We need the upright shaft that takes drive down through a swivelling wheel carrier and up to a belt pulley. Heights are above the wheel axle's centreline.

- Bevel pinion, pressed on from below: 2.6 to 7.15, bore 1.52 mm, blind at 3.3.
- Carrier, turning freely round the shaft: bore 2.1 at height 7.2, widening to 2.33 at 18.4.
- Output gear, pressed on from below before the carrier goes on: hub 18.55 to 21.95, bore 2.32.
- Gearbox cover, the upper bearing: bore 3.3, from 22.2 to 23.6.
- Belt pulley, pressed on from above: 23.8 to 29.0, bore 1.92.

It turns at 233 rpm and carries up to 33 mN·m when the drive stalls. Hand presses only, without depth gauges. The bearings are greased. Volume is 200,000 a year.

Each hub has to pass over the smaller seats and then stop by itself. So the shaft is stepped: 1.6 mm for the pinion, 2.0 through the carrier, 2.4 for the output gear, then a 3.2 mm collar, and 2.0 again for the pulley.

The collar does three jobs. Its lower face, at 21.95, stops the gear; its upper face, at 23.8, stops the pulley; and its rim runs in the cover's bore with 0.1 mm of play. The pinion stops when the shaft's tip meets its blind end at 3.3.

At this volume I head it from 2.25 mm wire of C10C, a cold-heading steel: both ends are extruded down and the collar is upset, with no cutting. Short tapers lead from step to step. Straight knurls are then rolled on the three seats, which raises them by 0.15 mm, to 1.6, 2.4 and 2.0 mm over the crests. Half a millimetre at each end of a seat stays plain, so that the rolling dies clear the collar.

The knurls are there to carry torque. Plain seats of the same sizes would hold by friction alone. If I take 15 MPa of grip once the acetal hubs have relaxed, and a friction of 0.1 with grease about, a plain pinion seat would slip at 0.1 × 15 × π × 1.6² × 3.45 / 2 = 21 mN·m, well short of the 33 at stall. The pinion's knurl has 16 teeth, 2.9 mm long, which bite 0.04 mm into the bore. At stall they press on the acetal with 33 / (0.78 × 16 × 2.9 × 0.04) = 23 MPa, about a third of its strength. The steel there is 1.3 mm across the knurl's roots and sees 16 × 33 / (π × 1.3³) = 76 MPa, which is low for this steel.

The part in build123d (millimetres):

```python
"""Vertical shaft. z = 0 is the floor, 8 mm below the wheel axle's centreline."""

from build123d import *

THIN = 1.2  # the carrier's roof
SHAFT_D = 2.0
END_PLAY = 0.15
THRUST_PLAY = 0.05  # behind a bevel gear, which is in true mesh when its thrust has seated it
BORE_FLOOR = 0.7  # a blind bore's floor is the stop for the shaft that is pressed in
AXLE_GEAR_TOE = 2.6
Z_COVER = 31.6
CASE_WALL = 1.4
Z_BUSH = 26.4
WHEEL_D = 16.0
Z_AXLE = WHEEL_D / 2
Z_CARRIER = 16.4
TIP_D = 1.6
SEAT_D = 2.4
FLANGE_D = 3.2
KNURL_DEPTH, KNURL_GAP = 0.15, 0.5  # rolling raises a seat's diameter by the depth; the gap at each end stays plain
Z_SHAFT_TIP = Z_AXLE + AXLE_GEAR_TOE + BORE_FLOOR
Z_OUTPUT_HUB = (Z_BUSH + END_PLAY, Z_COVER - CASE_WALL - END_PLAY - 2 * THRUST_PLAY)
Z_PULLEY_TEETH, Z_PULLEY = 31.8, (34.0, 37.0)


def outline(points):
    area = sum(a[0] * b[1] - b[0] * a[1] for a, b in zip(points, [*points[1:], points[0]]))
    with BuildSketch() as s:
        Polygon(*(points if area > 0 else points[::-1]), align=None)
    return s.sketch


def turn(profile, places=((0, 0),), mode=Mode.ADD):
    """Revolves a profile of (radius, height) about an upright axis at each place."""
    solid = revolve(Plane.XZ * outline(profile), Axis.Z, mode=Mode.PRIVATE)
    return add([solid.moved(Pos(*p)) for p in places], mode=mode)


def vertical_shaft_profile():
    """From below: the pinion's tip, the carrier's journal, the output gear's seat, a collar that runs in the cover, and the pulley's seat."""
    r, collar = SHAFT_D / 2, FLANGE_D / 2
    tip, seat, end = [(d - KNURL_DEPTH) / 2 for d in (TIP_D, SEAT_D, SHAFT_D)]  # as headed, before the knurls are rolled
    roof, (foot, hub), top = Z_CARRIER - THIN, Z_OUTPUT_HUB, Z_PULLEY[1]
    return [(0, Z_SHAFT_TIP), (tip - 0.2, Z_SHAFT_TIP), (tip, Z_SHAFT_TIP + 0.2), (tip, roof), (r, roof + 0.4), (r, foot), (seat, foot + 0.4), (seat, hub),
            (collar, hub), (collar, Z_PULLEY_TEETH), (end, Z_PULLEY_TEETH), (end, top - 0.2), (end - 0.2, top), (0, top)]


def knurl(d, z0, z1):
    """A straight knurl, d over its crests, on the seat from z0 to z1."""
    z0, z1 = z0 + KNURL_GAP, z1 - KNURL_GAP
    turn([(0, z0), (d / 2, z0), (d / 2, z1), (0, z1)])
    side = 2 ** 0.5 * KNURL_DEPTH
    with BuildSketch(Plane.XY.offset(z0)) as grooves, PolarLocations(d / 2, round(10 * d)):
        Rectangle(side, side, rotation=45)
    extrude(grooves.sketch, z1 - z0, dir=(0, 0, 1), mode=Mode.SUBTRACT)


with BuildPart() as p:
    turn(vertical_shaft_profile())
    knurl(TIP_D, Z_SHAFT_TIP, Z_CARRIER - THIN)
    knurl(SEAT_D, *Z_OUTPUT_HUB)
    knurl(SHAFT_D, Z_PULLEY_TEETH, Z_PULLEY[1])

result = p.part
```
